A lineman's handle turns a shaft through a transformer's tank wall; inside, near the oil's surface, this part turns that swing into the pull of a rod.

The shaft end is 12 mm round with two flats 9 mm apart over a length of 12 mm, and stops 0.3 mm short of that length. An M5 screw with a 15 mm washer clamps the part there. The rod's pin, 5 mm in diameter, must be 35 mm from the shaft's axis. Seen from the handle, the line to it stands 27° anticlockwise from the flats. The rod is 4 mm thick with a round end 12 mm wide, and needs 1 mm of freedom to each side, since shaft and mechanism aren't built in line. The stick can put 8.2 N m into the shaft. Total swing is 68°, over which the angle at the pin between the rod and the line to the shaft goes from 111° to 48°. Quantity is 1,000 a year.

With the rod square to the arm, 8.2 N m at 35 mm becomes 234 N on the rod's pin; at 48°, the worst of the swing, it becomes 234 / sin 48° = 315 N. A pin held at one side only would tilt in its hole, so I make the arm a fork that holds it at both ends.

The blank is 12 mm C45 plate, as thick as the flats are long, so the end screw clamps it before the washer meets the shaft. A 6 mm slot in the middle gives the 4 mm rod its 1 mm each side and leaves two 3 mm tines. It starts 18 mm from the axis; the rod's end reaches in to 29 mm, and at 48° the rod's edge comes in to 20.6 mm at the side of the arm, so it swings freely. Pressure under the pin is then at most 315 / (2 × 3 × 5) = 10.5 MPa.

The hub is 20 mm across, which leaves about 4 mm round the bore. The flats take the torque near their edges, hence C45. The outline is laser-cut, the bore drilled and broached at its 27°, the slot milled, and the part zinc plated.

CAD program (FreeCAD, mm):

```python
"""Crank. Its fork holds the rod's pin at both ends, and leaves the rod room to find its own plane."""

import math

import FreeCAD as App
import Part
from FreeCAD import Vector

HANDLE_LEAN = 33
HANDLE_SWING = 60
SHAFT_D = 12
SHAFT_FLATS = 9
CRANK_L = 35
CRANK_T, CRANK_W, CRANK_HUB_D, CRANK_SLOT, CRANK_SLOT_ROOT = 12, 14, 20, 6, 18
PLAY = 0.1
PIN_D = 5

X, Z = Vector(1, 0, 0), Vector(0, 0, 1)


def prism(edges, height):
    """The closed outline in XY, extruded to half the height on each side."""
    face = Part.Face(Part.Wire(edges))
    face.translate(Vector(0, 0, -height / 2))
    return face.extrude(Vector(0, 0, height))


def double_d(d, flats, height):
    r, y = d / 2, flats / 2
    x = math.sqrt(r**2 - y**2)
    return prism([
        Part.Arc(Vector(x, -y, 0), Vector(r, 0, 0), Vector(x, y, 0)).toShape(),
        Part.LineSegment(Vector(x, y, 0), Vector(-x, y, 0)).toShape(),
        Part.Arc(Vector(-x, y, 0), Vector(-r, 0, 0), Vector(-x, -y, 0)).toShape(),
        Part.LineSegment(Vector(-x, -y, 0), Vector(x, -y, 0)).toShape(),
    ], height)


def slot(x1, x2, width, height):
    """A slot along X, with its end arcs centred at x1 and x2."""
    r = width / 2
    return prism([
        Part.LineSegment(Vector(x1, -r, 0), Vector(x2, -r, 0)).toShape(),
        Part.Arc(Vector(x2, -r, 0), Vector(x2 + r, 0, 0), Vector(x2, r, 0)).toShape(),
        Part.LineSegment(Vector(x2, r, 0), Vector(x1, r, 0)).toShape(),
        Part.Arc(Vector(x1, r, 0), Vector(x1 - r, 0, 0), Vector(x1, -r, 0)).toShape(),
    ], height)


hub = Part.makeCylinder(CRANK_HUB_D / 2, CRANK_T, Vector(0, 0, -CRANK_T / 2))
crank = hub.fuse(slot(0, CRANK_L, CRANK_W, CRANK_T)).removeSplitter()

shaft = double_d(SHAFT_D + PLAY, SHAFT_FLATS + PLAY, 2 * CRANK_T)
crank = crank.cut(shaft.rotated(Vector(0, 0, 0), Z, HANDLE_LEAN - 90 + HANDLE_SWING / 2))

crank = crank.cut(Part.makeCylinder(PIN_D / 2, 2 * CRANK_T, Vector(CRANK_L, 0, -CRANK_T)))

fork = slot(
    CRANK_SLOT_ROOT + CRANK_SLOT / 2,
    CRANK_SLOT_ROOT + 2 * CRANK_L - CRANK_SLOT / 2,
    CRANK_SLOT,
    2 * CRANK_HUB_D,
)
crank = crank.cut(fork.rotated(Vector(0, 0, 0), X, 90))

result = crank.removeSplitter()
Part.show(result)
```
